This tube is the vacuum body of a small heat-loss gauge: it joins a KF25 port (ISO 2861: 40 mm flange, recess 26.2×2.5 mm) to a glass-sealed feedthrough, and carries the electronics housing. Measured up from the seal face, it takes a 12.6×1.6 mm filter disc with its back at 6.3 mm, held by a bowed circlip (groove 13.5×1.5 mm, from 3.5 mm), and ends at 66 mm under a 12 mm weld rim with a 9.9 mm spigot; housing cradles 5.8 mm long bear 6.2 mm behind the axis at 33 and 58 mm, opposite straps of 7.55 mm inside radius, and a flat 5×4 mm sensor is glued on that side at 45.5 mm. It sees vacuum to 10 bar absolute and a 50 N sideways knock 120 mm up; 5,000 are needed a year.

The tube has to seal, weld and carry a housing, so I turn it in one piece from 316L bar, which welds cleanly and needs no joint at the flange. The seal face and recess are cut in one chucking.

The spigot sets a 10 mm bore and the straps a 15 mm neck. At the top I turn the neck down to a lip 12 mm outside, 1 mm thick and 2 mm high, which matches the feedthrough's rim and keeps the weld's heat local. The filter seat is 12.7 mm, so the disc drops in with 0.1 mm to spare.

Three flats lie on one side, so one milling set-up cuts them all. The two for the cradles are 6 mm long, for 0.1 mm of play at each end, and their shoulders stop the housing sliding. The sensor's flat is 8 mm long. They leave 1.2 mm of wall: 0.9 × 5 / 1.2 = 3.8 MPa at full pressure. The knock gives about 35 MPa at the filter shoulder, far below yield.

The part in CadQuery (millimetres):

```python
"""Flanged tube."""

from math import radians, tan
import cadquery as cq

FLANGE_D, FLANGE_RIM, FLANGE_BACK = 40, 3, 15  # ISO 2861 KF25
RECESS_D, RECESS_H = 26.2, 2.5  # ISO 2861 KF25, takes the centring ring
NECK_D, NECK_FILLET, EDGE_BREAK = 15, 0.8, 0.2
CONE_TOP = FLANGE_RIM + (FLANGE_D - NECK_D) / 2 * tan(radians(FLANGE_BACK))
TUBE_H, BORE_D, WELD_LIP_D, WELD_LIP_H = 66, 10, 12, 2
CRADLES, CRADLE_L, SENSOR_Z, SENSOR_FLAT_L = (33, 58), 6, 45.5, 8  # flats that key into the housing, and the glued sensor's
FLAT_Y, FLATS = 6.2, [*[(z, CRADLE_L) for z in CRADLES], (SENSOR_Z, SENSOR_FLAT_L)]
SEAT_D, FILTER_Z, FILTER_T = 12.7, 4.7, 1.6
FILTER_SEAT = FILTER_Z + FILTER_T
RING_D, RING_Z, RING_GROOVE_W = 13.5, 3.5, 1.5  # groove for a bowed circlip in a 1/2 inch bore

seat = SEAT_D / 2
tube = (
    cq.Workplane("XZ")
    .polyline([
        (RECESS_D / 2, 0), (FLANGE_D / 2, 0), (FLANGE_D / 2, FLANGE_RIM), (NECK_D / 2, CONE_TOP),
        (NECK_D / 2, TUBE_H - WELD_LIP_H - (NECK_D - WELD_LIP_D) / 2), (WELD_LIP_D / 2, TUBE_H - WELD_LIP_H),
        (WELD_LIP_D / 2, TUBE_H), (BORE_D / 2, TUBE_H),
        (BORE_D / 2, FILTER_SEAT), (seat, FILTER_SEAT), (seat, RECESS_H), (RECESS_D / 2, RECESS_H),
    ])
    .close()
    .revolve(360, (0, 0, 0), (0, 1, 0))
)
tube = tube.edges("%CIRCLE").edges(cq.selectors.NearestToPointSelector((0, 0, CONE_TOP))).fillet(NECK_FILLET)
tube = tube.faces("<Z").edges("%CIRCLE").chamfer(EDGE_BREAK)
tube = tube.cut(cq.Workplane("XY", origin=(0, 0, RING_Z)).circle(RING_D / 2).extrude(RING_GROOVE_W))
for z, length in FLATS:
    tube = tube.cut(
        cq.Workplane("XY", origin=(0, FLAT_Y, z)).box(NECK_D, NECK_D, length, centered=(True, False, True))
    )

result = tube
```
